The rod carries an actuator's thrust from its nut to its front eye. Datum: its rear end, on the axis.
- Nut: presses on the rear end and has a plug 6.95 mm across and 7 long inside the rod. The plug has two opposite flat notches, 5.8 mm apart, from 1.5 to 3.5 mm.
- Front eye: its shoulder, 9 mm round with two flats 6.1 mm apart, sits 59.2 mm from the datum, with an M7 x 0.75 stem reaching 12 mm back.
- A 4 mm screw runs inside, along nearly the whole length when closed.
- Outside: 9 mm, in a 9.1 mm guide and a rubber seal. The seal never comes nearer than 5.4 mm to the rear end.
- 40 N push and pull, 100 N at a jam.
- Must slide wet and dry without corroding, at -10 to 50 °C.
- Quantity: 50,000 a year.

Drawn 6063 tube, 9 mm outside and 6 mm inside, is nearly the finished rod: it clears the 4 mm screw by 1 mm all round and needs turning only at its ends. Anodising gives the seal a hard surface that doesn't corrode.

The rear is bored to 7 mm, 7.5 mm deep, for the plug. The rod's end face takes the push. For pull, the wall is pressed into the plug's two notches once the nut is in place, which needs no screw or pin and also stops the nut turning in the rod. The dents end 3.5 mm from the rear, so the seal never meets them.

The front is tapped 13.5 mm deep, past the end of the stem. A 7.3 mm counterbore over the first 1 mm lets the eye seat on its shoulder. The smallest area in push is there: the chamfered end face has π/4 x (8.7² - 7.6²) = 14.1 mm², but the eye's flats leave only 54% of it in contact, 7.6 mm². That makes 100/7.6 = 13 MPa at a jam, still far below the tube's yield.

The part in OpenSCAD (millimetres):

```openscad
// Rod. Along z from its rear end, which takes the nut's plug; the front end is tapped for the eye.

$fn = 96;
eps = 0.01;

LEAD_IN = 0.3;  // chamfer at the mouth of the rear bore
ROD_D = 9;
ROD_EDGE = 0.15;
ROD_L = 59.2;
ROD_BORE = 6;
ROD_LEAD = 0.4;
STEM_D = 7;
STEM_PITCH = 0.75;
STEM_L = 12;
ROD_TAP = STEM_L + 2 * STEM_PITCH;
ROD_MOUTH_D = STEM_D + 0.3;  // counterbore that clears the stem
ROD_MOUTH_L = 1;
PLUG_L = 7;
// the rod is crimped into two notches of the plug, short of the seal's reach
NOTCH_AT = 1.5;
NOTCH_L = 2;
NOTCH_DEPTH = 0.6;
DENT_DEPTH = 0.55;

// A body of revolution about z, from the (diameter, z) corners of its half section.
module turned(points) {
    rotate_extrude()
        polygon([for (p = points) [p[0] / 2, p[1]]]);
}

// What two flats of that depth take off a round of diameter d, above and below, where the rod is crimped.
module segments(d, depth) {
    translate([0, 0, NOTCH_AT])
        linear_extrude(NOTCH_L)
            difference() {
                circle(d / 2 + eps);
                square([d + 1, d - 2 * depth], center = true);
            }
}

crimped = true;

core = STEM_D - STEM_PITCH;
plug = PLUG_L + 0.5;
rear = [
    [ROD_BORE, plug],
    [STEM_D, plug],
    [STEM_D, LEAD_IN],
    [STEM_D + 2 * LEAD_IN, 0],
    [ROD_D - 2 * ROD_EDGE, 0],
    [ROD_D, ROD_EDGE]
];
front = [
    [ROD_D, ROD_LEAD],
    [ROD_D - 2 * ROD_EDGE, 0],
    [ROD_MOUTH_D + 2 * ROD_EDGE, 0],
    [ROD_MOUTH_D, ROD_EDGE],
    [ROD_MOUTH_D, ROD_MOUTH_L],
    [STEM_D, ROD_MOUTH_L],
    [STEM_D, ROD_TAP],
    [core, ROD_TAP],
    [core, ROD_TAP + 2],
    [ROD_BORE, ROD_TAP + 2]
];

difference() {
    union() {
        turned(concat(rear, [for (p = front) [p[0], ROD_L - p[1]]]));
        if (crimped)
            segments(STEM_D, NOTCH_DEPTH);
    }
    if (crimped)
        segments(ROD_D, DENT_DEPTH);
}
```
